Inside a folded cheese board, this piece carries the hinge leg of the cutting arm, a 6 mm rod, and sets its end position. From a datum on the board's flange below the wire, with x toward the handle, y along the leg and z up, the leg's axis is at z = 10 and its end, at y = -3, must stay free up to y = 2.5 so that a wire loop can be slipped on. The wire runs at y = 0 in a slot with 0.75 mm of room on each side, 112 mm out from the axis. A 3 mm cross pin at y = 6.7 reaches 8 mm from the axis; it must stop the arm when it lies level, pointing to -x. The flange is flat from x = -14 to 12, free up to y = 59, and has 3.1 mm holes at (4, 16) and (4, 43); the deck is at z = 19. Three spot welds along the flange's open edge, the one toward +x, hold the piece down. A cut lifts the leg's end with about 20 N. Crumbs and water get in. 50,000 are made a year.

Two jobs decide the shape: holding the leg square to the slot, and catching the pin. Both fit in one folding of 2 mm stainless 430 strip, made in a progressive die.

Two ears, 53 mm apart over their outer faces, have 6.3 mm holes. The 0.3 mm of play lets crumbs through and allows 0.3 x 112 / 53 = 0.63 mm at the slot's far end. A hood over the leg leaves a 3.4 mm gap beside the near ear, so the pin has 0.2 mm on each side. Together that is 0.83 mm, slightly over the wire's room, so at the extreme the slot's edge guides the wire.

In that gap the rear wall is cut down to a ledge at z = 8.5, where the level pin lands. Notches separate the wall's bend from those of the ears. Two half-sheared 3 mm pegs, 0.9 mm high, locate the floor in the flange without reaching through it.

The model, in CadQuery:

```python
"""Pivot bracket. Two ears that carry the pivot leg, and a hood that guides and stops its pin"""

import cadquery as cq

SHEET = 1
PIVOT_H = 11
PIN_D = 3
STRIP, STRIP_R, EAR_TOP, EAR_R = 2, 2, 6, 4.5
BRACKET_X, EAR_Y = (-8, 11), (3, 56)  # its edges, and the outer faces of its two ears
PIVOT_HOLE = 6.3
END_PLAY = 0.2  # on each side of the stop pin
HOOD_L, HOOD_X, HOOD_R = 30, 6.5, 1  # rear wall, bent over the leg as far as x
RELIEF_W, RELIEF_X, RELIEF_H = 2.5, -3.5, 5  # notches at the wall's root
PEG_D = 3
PEG_H = 0.9
PEGS = [(4, 16), (4, 43)]
EAR_H = PIVOT_H - SHEET
LEDGE_H, LEDGE_Y, LEDGE_L = EAR_H - PIN_D / 2, EAR_Y[0] + STRIP + END_PLAY, PIN_D + END_PLAY

(rear, front), (near, far) = BRACKET_X, EAR_Y
outside, top = STRIP_R + STRIP, EAR_H + EAR_TOP

ledge = cq.Workplane(origin=(rear, LEDGE_Y, LEDGE_H)).box(
    front - rear, LEDGE_L, top, centered=False
)
notch = cq.Workplane(origin=(rear, LEDGE_Y, 0)).box(
    front - rear, RELIEF_W, RELIEF_H, centered=False
)
hood = (
    cq.Workplane(origin=(rear, LEDGE_Y, 0))
    .box(HOOD_X - rear, HOOD_L, top, centered=False)
    .edges("|Y and <X")
    .fillet(outside)
    .faces("|Y or >X")
    .shell(-STRIP)
    .cut(ledge)
    .edges("|Z")
    .edges(">X")
    .edges(">Z")
    .fillet(HOOD_R)
    .cut(notch)
)

relief = cq.Workplane(origin=(rear, near, 0)).box(
    RELIEF_X - rear, LEDGE_Y + HOOD_L + RELIEF_W - near, RELIEF_H, centered=False
)
channel = (
    cq.Workplane(origin=(rear, near, 0))
    .box(front - rear, far - near, top, centered=False)
    .edges("|X and <Z")
    .fillet(outside)
    .faces("|X or >Z")
    .shell(-STRIP)
    .edges("|Y and >Z")
    .fillet(EAR_R)
    .cut(relief)
)

pivot = cq.Workplane("XZ", origin=(0, 0, EAR_H)).circle(PIVOT_HOLE / 2).extrude(-2 * far)

# Two pegs are half sheared out of the floor
pegs = cq.Workplane().pushPoints(PEGS).circle(PEG_D / 2).extrude(PEG_H, both=True)
dents = (
    cq.Workplane(origin=(0, 0, STRIP)).pushPoints(PEGS).circle(PEG_D / 2).extrude(-PEG_H)
)

result = channel.union(hood).cut(pivot).union(pegs).cut(dents)
```
